This plate closes the middle of a turntable's beam and lies under a 115 kg partition. From the table's axis, the beam's two steel rails run along y, with outer faces at x = ±450 mm and a width of 80. The partition stands over the rails on feet 70 by 220 mm, each held by two M10 screws at x = ±410, y = ±80; their rivet nuts need 13 mm holes in the rails and are set after the plate is on. Six M12 screws on a 180 mm circle, and cables, must be reached from above. Two lids cover that access, with M4 screws at (±135, ±130). Light shields end at x = ±445.5, and fixtures start at y = ±390. Twenty are made a year.

The feet stand directly over the rails, so the plate is only squeezed there and 3 mm is enough. It is laser cut from S235 and welded to the beam.

Its width of 890 mm leaves 0.5 mm to the light shields and 5 mm of each rail's rounded edge for the weld. Its length of 760 mm stops 10 mm short of the fixtures.

The 250 mm centre hole clears the M12 heads, which reach 99 mm from the axis, by 26 mm, so a socket and the cables pass. Over the rails, the holes are 17 mm, because the M10 rivet nuts go in through the plate. Four 6 mm holes take M4 rivet nuts for the lids: 3 mm of steel would hold only about four threads.

CAD program (CadQuery, mm):

```python
"""Deck."""

import cadquery as cq

RIVET_NUT = {4: (6, 12, 6), 6: (9, 16, 8), 8: (11, 19, 10), 10: (13, 23, 12)}  # with a flush head: hole, length, length of the thread
SIDES = (-1, 1)

BEAM = (80, 120, 5)
BEAM_HALF = 450
DECK = (2 * BEAM_HALF - 10, 760, 3)

DECK_HOLE, BEAM_RAIL_X = 250, BEAM_HALF - BEAM[0] / 2

bolts = [(s * BEAM_RAIL_X, t * 80) for s in SIDES for t in SIDES]

result = (
    cq.Workplane("XY")
    .box(*DECK, centered=(True, True, False))
    .edges("|Z")
    .fillet(10)
    .faces(">Z")
    .workplane(origin=(0, 0, 0))
    .hole(DECK_HOLE)
    .pushPoints(bolts)
    .hole(RIVET_NUT[10][0] + 4)
    .rarray(270, 260, 2, 2)
    .hole(RIVET_NUT[4][0])
)
```
